In our benchtop turbomolecular pump, repelling magnet rings centre the top of the rotor. This part sets the height of the fixed rings, and with it the preload on the bearing below: 0.15 mm of lift gives 13 N.

Heights are from the top of the fixed rings, which are 13 mm outside. A spring pushes them up with 60 N. The stem through them is threaded M10 x 0.5 from 1.15 to 5.65 mm. Setting range is 0.8 mm either way.

The rotor turns round the part at 90,000 rpm and can shift 0.2 mm sideways. Its bore is 14 mm up to 1.85 mm, and 18.3 mm above 2.85 mm. A three-armed carrier lies 6.95 mm up. The setting key comes down through it, outside its 12 mm hub, in three windows each open for 55°.

High vacuum, baked to 80 °C. 1,500 a year.

The nut has to pass a 14 mm rotor bore, yet offer the key a hold outside a 12 mm hub. That makes it a stepped nut.

- **Neck:** 12.8 mm across, which leaves 0.6 mm to the turning bore.
- **Flange:** 17 mm across, starting 3 mm up. At the lowest setting it still stands 3 − 0.8 − 1.85 = 0.35 mm above the rotor's step.
- **Key holes:** twelve, 1.5 mm wide, on a 13.8 mm circle. They are 30° apart, so each 55° window always shows at least one.
- **Thread:** M10 x 0.5. Turning by one hole moves the rings 0.5/12 = 0.04 mm, or about 3.6 N of preload, which is fine enough to set 13 N. At the highest setting the nut's top stands 5 + 0.8 = 5.8 mm up, but the stem's thread ends at 5.65 mm, so a nut threaded right to its top would stop 0.15 mm short. A 45° countersink, 11 mm across and 0.5 mm deep, therefore ends its thread at 4.5 + 0.8 = 5.3 mm.

It is turned from 304, then the holes are drilled on the mill. This steel is almost non-magnetic, so it hardly disturbs the rings' field, and it needs no plating in vacuum.

The part in OpenSCAD (millimetres):

```openscad
// Adjusting nut.

$fn = 96;

eps = 0.01;

ADJUSTER_H = 5;
ADJUSTER_HOLES = [for (a = [0:30:330]) [6.9 * cos(a), 6.9 * sin(a), ADJUSTER_H]];  // a pin key reaches them through the inlet
ADJUSTER_HOLE = [1.5, 1.2];  // diameter, depth
ADJUSTER_OUTSIDE = [[6.4, 0], [6.4, 3], [8.5, 3], [8.5, ADJUSTER_H]];
ADJUSTER_SINK = 0.5;  // 45 degree countersink, clears the end of the stem's thread at the highest setting

// Blind holes going down from their places.
module drill(places, d, depth) {
    for (place = places)
        translate(place - [0, 0, depth])
            cylinder(d = d, h = depth + eps);
}

module nut() {
    difference() {
        // Half a section, (radius, height), to revolve.
        rotate_extrude()
            polygon(concat([[5, 0]], ADJUSTER_OUTSIDE, [[5 + ADJUSTER_SINK, ADJUSTER_H], [5, ADJUSTER_H - ADJUSTER_SINK]]));
        drill(ADJUSTER_HOLES, ADJUSTER_HOLE[0], ADJUSTER_HOLE[1]);
    }
}

nut();
```
